Samples in a vacuum oven stand on two levels, each carrying 15.8 kg spread evenly and sagging less than 3 mm, in a chamber 304 mm wide, 304 mm high and 508 mm deep. Each level's shelf is loose, the upper standing on the lower, and comes out for wiping through a mouth that a rubber seal narrows to 296 mm square; the seal reaches 10 mm into the chamber and ramps up to 4 mm above its floor. Either shelf may be the upper one, which carries a thermometer bracket on its latch side by two M3 screws, 30 mm apart one above the other, 24 mm behind the front edge and centred 60 mm above the surface it stands on; it works at 210 °C in vacuum with solvent vapour, and 1,200 are made a year.

A folded table of 2 mm aluminium 5052 gives a level and its legs in one piece. Evenly loaded with 155 N at 210 °C, where aluminium's modulus has fallen from 70,000 to about 60,000 MPa, its top sags 2.4 mm over the 283 mm between the legs (5 × 155 × 283³ / (384 × 60,000 × 322)). Sheet of 1.5 mm would sag almost 6 mm. Aluminium also spreads heat well, and stays bare because paint would give off gas in the vacuum.

The shelf is 287 mm wide, so it passes the mouth with 4.5 mm on each side. It is 483 mm long, which leaves it wholly behind the seal, and 90 mm high.

In the chamber two stacked shelves can shift 17 mm against each other. The feet are turned in by 27 mm, so the upper one still stands on the lower. At the front each foot rises 4 mm over 12 mm and rides up the seal's ramp. The legs are cut away there, which frees the toe for bending. Every shelf has the bracket's two 3.4 mm holes.

CAD program (build123d, mm):

```python
"""Shelf."""

from build123d import *

PX = (1, 0, 0)
PY = (0, 1, 0)
NY = (0, -1, 0)
PZ = (0, 0, 1)
SIDES = (-1, 1)
CLEAR = {3: 3.4, 4: 4.5, 5: 5.5, 6: 6.6}  # clearance holes
SHELF_W = 287
SHELF_L = 483
SHELF_H = 90
SHELF_T = 2
SHELF_FOOT = 27  # the upper shelf still stands on the lower when they lie against opposite walls
TOE_L, TOE_RISE, TOE_RELIEF = 12, 4, 4  # each foot is turned up at the front
HOLDER_X, HOLDER_Z, HOLDER_PITCH = -24, 60, 30  # the dial thermometer's bracket, inside a shelf's side
HOLDER_SCREWS = [(HOLDER_X, SHELF_W / 2, HOLDER_Z + s * HOLDER_PITCH / 2) for s in SIDES]


def block(xs, ys, zs, mode=Mode.ADD):
    """A box between two x, two y and two z."""
    with Locations(Vector(sum(xs), sum(ys), sum(zs)) / 2):
        Box(*(abs(b - a) for a, b in (xs, ys, zs)), mode=mode)


def both(half, middle=0):
    return middle - half, middle + half


def outline(points):
    """A polygon; a third number rounds that corner."""
    with BuildSketch() as sketch:
        Polygon(*[p[:2] for p in points], align=None)
        for x, y, radius in (p for p in points if len(p) == 3):
            fillet(sketch.vertices().sort_by_distance((x, y, 0))[0], radius)
    return sketch.sketch


def prism(sketch, axis, span, mode=Mode.ADD):
    """Extrudes a sketch over a span of X (sketched in y, z), Y (in x, z) or Z (in x, y)."""
    plane, way = {"X": (Plane.YZ, PX), "Y": (Plane.XZ, PY), "Z": (Plane.XY, PZ)}[axis]
    extrude(Pos(Vector(way) * min(span)) * (plane * sketch), amount=abs(span[1] - span[0]), dir=way, mode=mode)


def folded(line, t, bend=1):
    """The section of a sheet that lies to the left of a mould line, bent to an inside radius of so many thicknesses."""
    inside, outside = (bend * t,), (bend * t + t,)
    points = [Vector(p) for p in line]
    ways = [(b - a).normalized() for a, b in zip(points, points[1:])]
    near, far = [], []
    for point, a, b in zip(points, [ways[0], *ways], [*ways, ways[-1]]):
        across = point + Vector(-a.Y - b.Y, a.X + b.X) * (t / (1 + a.dot(b)))
        radii = ((), ()) if a is b else (outside, inside) if a.cross(b).Z > 0 else (inside, outside)
        near.append((point.X, point.Y, *radii[0]))
        far.append((across.X, across.Y, *radii[1]))
    return outline(near + far[::-1])


def rod(points, way, d, length, mode=Mode.ADD):
    with Locations(*[Plane(p, z_dir=way) for p in points]):
        Cylinder(d / 2, length, align=(Align.CENTER, Align.CENTER, Align.MIN), mode=mode)


def holes(points, way, d, depth):
    rod(points, way, d, depth, Mode.SUBTRACT)


half, root, relief = SHELF_W / 2, -TOE_L - TOE_RELIEF, 3 * SHELF_T
with BuildPart() as part:
    prism(folded([(half - SHELF_FOOT, 0), (half, 0), (half, SHELF_H), (-half, SHELF_H), (-half, 0), (SHELF_FOOT - half, 0)], SHELF_T), "X", (-SHELF_L, 0))
    block((root, 0), both(half), (0, relief), Mode.SUBTRACT)
    for s in SIDES:
        prism(folded([(root, 0), (-TOE_L, 0), (0, TOE_RISE)], SHELF_T), "Y", (s * (half - SHELF_FOOT), s * (half - relief)))
    holes(HOLDER_SCREWS, NY, CLEAR[3], SHELF_T)

result = part.part
```
